This cover closes a robot tool's electrical housing and carries its connectors. From the centre of the 133 x 45 mm joint face: the housing's opening is 111 x 31 mm, with an O-ring 3 mm outside it, and M5 threads are at ±62, ±18 mm. The front takes receptacles with M20 x 1.5 at -41.2 mm and M14 x 1 at -10 mm, and a window at +31.6 mm, screwed on with M3 at ±22, ±18 mm from its own centre, over two dials that need a 38 x 16 mm view. A circuit board lies 15.5 mm behind the front, on 5 mm standoffs with M3 studs at (-25, -2), (-50.5, 9.5) and (46, ±10.5) mm. A third receptacle, M14 x 1, goes in the right side, and an 8 mm long M6 insert for an earth strap in the left. Cables may tug with 100 N. Coolant mist; 400 a year.

Threads enter from the front, the back and both ends, so this is a milled part with four set-ups, in anodised 6061-T6.

The side receptacle sets the thickness. Its M14 thread is centred 9.5 mm from the joint, and at 19.5 mm thick there is 2.5 mm of metal behind it and 3 mm in front. A pocket 9 mm deep matches the housing's opening and leaves a 10.5 mm front wall. With 5 mm standoffs, that puts the board at 15.5 mm.

The back face is flat round the pocket and presses on the O-ring. The corners are notched from the front down to 11 mm, so that the M5 heads sit below the face.

The earth strap's thread needs a hole 12.4 mm deep, which in the plain end face would break into the pocket. A raised pad, 13 mm square and 3.5 mm high, keeps the drill about 2 mm short of it.

Anodising insulates, and all over the part it would break the earth path. So three places are masked before the part is anodised, and stay bare: the face of the 13 mm square pad, its M6 thread, and the M3 thread at (-25, -2) mm, whose standoff earths the cover. Silicone plugs close the threads, and stop-off lacquer covers the pad. Its bare face meets the coolant mist, so it is coated with contact grease when the strap's lug goes on.

The model, in FreeCAD:

```python
"""End cover. The origin is the middle of the joint face's lower edge, 22.5 mm below the face's centre; z points up, and the front faces -Y."""

import math
import FreeCAD as App
import Part
from FreeCAD import Vector


class Thread:
    def __init__(self, d, pitch, core, clear):
        self.d = d
        self.pitch = pitch
        self.core = core
        self.clear = clear


M3 = Thread(3, 0.5, 2.5, 3.4)
M5 = Thread(5, 0.8, 4.2, 5.5)
M6 = Thread(6, 1, 5, 6.6)
M14 = Thread(14, 1, 13, None)
M20 = Thread(20, 1.5, 18.5, None)
DRILL_POINT = 140
PITCHES_UNDER_TAP = 2
EDGE = 0.5  # chamfer of the outer edges, except those at the joint
CORNER_R = 1
PLATE_H = 45
HOUSING_W = 133
POCKET_W = 111
POCKET_R = 7
POCKET_Z = 7
MOUTH_TOP_Z = 38
COVER_SCREWS = [(x, z) for x in (-62, 62) for z in (4.5, 40.5)]
COVER_T, COVER_GRIP = 19.5, 11
NOTCH, NOTCH_R = 10, 4
COVER_DECK = 9
MID_Z = PLATE_H / 2
POWER_SOCKET_X, DATA_SOCKET_X, SIDE_SOCKET_Y = -41.2, -10, -9.5
SIDE_THREAD_DEPTH, SIDE_WAY_D, SIDE_WAY_DEPTH = 10, 9, 19
WINDOW_X = 31.6
WINDOW_SCREWS = [(x, y) for x in (-22, 22) for y in (-18, 18)]
WINDOW_THREAD_DEPTH, OPENING_W, OPENING_H = 7, 38, 16
PAD_W, PAD_T = 13, 3.5  # takes the lug of the tool's earth strap; its face and thread are masked from anodising
PAD_THREAD_DEPTH = 9.5
BOARD_HOLES = [(-25, -2), (-50.5, 9.5), (46, 10.5), (46, -10.5)]  # the first earths the cover; its thread is masked from anodising
STANDOFF_THREAD_DEPTH = 7.5
TO_FRONT = App.Rotation(Vector(1, 0, 0), 90)
TO_BACK = App.Rotation(Vector(1, 0, 0), -90)
TO_RIGHT = App.Rotation(Vector(0, 1, 0), 90)
TO_LEFT = App.Rotation(Vector(0, 1, 0), -90)
FRONT = Vector(0, -1, 0)


def drill_depth(thread, depth):
    return depth + PITCHES_UNDER_TAP * thread.pitch


def point_length(d):
    return d / 2 / math.tan(math.radians(DRILL_POINT / 2))


def bore(d, depth, pointed=True):
    """A hole down from z = 0."""
    hole = Part.makeCylinder(d / 2, depth, Vector(0, 0, -depth))
    if pointed:
        tip = point_length(d)
        hole = hole.fuse(Part.makeCone(0, d / 2, tip, Vector(0, 0, -depth - tip)))
    return hole


def tapped(thread, depth, pointed=True):
    """A blind thread down from z = 0, with the tap drill's run-on."""
    drilled = bore(thread.core, drill_depth(thread, depth), pointed)
    return bore(thread.d, depth, pointed=False).fuse(drilled).removeSplitter()


def rounded_block(w, h, r, t):
    """A block up from z = 0, centred on the z axis, with rounded upright edges."""
    block = Part.makeBox(w, h, t, Vector(-w / 2, -h / 2, 0))
    return block.makeFillet(r, [e for e in block.Edges if e.BoundBox.ZLength > t / 2])


def placed(shape, x, y, z, turn):
    return shape.transformed(App.Placement(Vector(x, y, z), turn).toMatrix())


STANDOFFS = [(x, MID_Z + y) for x, y in BOARD_HOLES]
WINDOW_THREADS = [(WINDOW_X + x, MID_Z + y) for x, y in WINDOW_SCREWS]

w = HOUSING_W / 2
outline = Part.makePolygon([
    Vector(-w + EDGE, 0, 0),
    Vector(w - EDGE, 0, 0),
    Vector(w, 0, EDGE),
    Vector(w, 0, PLATE_H - EDGE),
    Vector(w - EDGE, 0, PLATE_H),
    Vector(-w + EDGE, 0, PLATE_H),
    Vector(-w, 0, PLATE_H - EDGE),
    Vector(-w, 0, EDGE),
    Vector(-w + EDGE, 0, 0),
])
cover = Part.Face(outline).extrude(FRONT * COVER_T)
cover = cover.makeChamfer(EDGE, [e for e in cover.Edges if e.BoundBox.YMax < -COVER_T + 0.01])

notch = rounded_block(2 * NOTCH, 2 * NOTCH, NOTCH_R, COVER_T - COVER_GRIP)
for x in (-w, w):
    for z in (0, PLATE_H):
        cover = cover.cut(placed(notch, x, -COVER_GRIP, z, TO_FRONT))
for x, z in COVER_SCREWS:
    cover = cover.cut(Part.makeCylinder(M5.clear / 2, COVER_GRIP, Vector(x, 0, z), FRONT))

pocket = rounded_block(POCKET_W, MOUTH_TOP_Z - POCKET_Z, POCKET_R, COVER_DECK)
cover = cover.cut(placed(pocket, 0, 0, MID_Z, TO_FRONT))

r = OPENING_H / 2
left, right = WINDOW_X - OPENING_W / 2, WINDOW_X + OPENING_W / 2
low_left, low_right = Vector(left + r, 0, MID_Z - r), Vector(right - r, 0, MID_Z - r)
top_left, top_right = Vector(left + r, 0, MID_Z + r), Vector(right - r, 0, MID_Z + r)
opening = Part.Wire([
    Part.LineSegment(low_left, low_right).toShape(),
    Part.Arc(low_right, Vector(right, 0, MID_Z), top_right).toShape(),
    Part.LineSegment(top_right, top_left).toShape(),
    Part.Arc(top_left, Vector(left, 0, MID_Z), low_left).toShape(),
])
cover = cover.cut(Part.Face(opening).extrude(FRONT * COVER_T))
cover = cover.cut(Part.makeCylinder(M20.d / 2, COVER_T, Vector(POWER_SOCKET_X, 0, MID_Z), FRONT))
cover = cover.cut(Part.makeCylinder(M14.d / 2, COVER_T, Vector(DATA_SOCKET_X, 0, MID_Z), FRONT))

for x, z in WINDOW_THREADS:
    cover = cover.cut(placed(tapped(M3, WINDOW_THREAD_DEPTH), x, -COVER_T, z, TO_FRONT))
for x, z in STANDOFFS:
    cover = cover.cut(placed(tapped(M3, STANDOFF_THREAD_DEPTH), x, -COVER_DECK, z, TO_BACK))
for hole in (tapped(M14, SIDE_THREAD_DEPTH, pointed=False), bore(SIDE_WAY_D, SIDE_WAY_DEPTH)):
    cover = cover.cut(placed(hole, w, SIDE_SOCKET_Y, MID_Z, TO_RIGHT))

pad = rounded_block(PAD_W, PAD_W, CORNER_R, PAD_T)
pad = pad.makeChamfer(EDGE, [e for e in pad.Edges if e.BoundBox.ZMin > PAD_T - 0.01])
cover = cover.fuse(placed(pad, -w, SIDE_SOCKET_Y, MID_Z, TO_LEFT)).removeSplitter()
cover = cover.cut(placed(tapped(M6, PAD_THREAD_DEPTH), -w - PAD_T, SIDE_SOCKET_Y, MID_Z, TO_LEFT))

result = cover.removeSplitter()
Part.show(result)
```
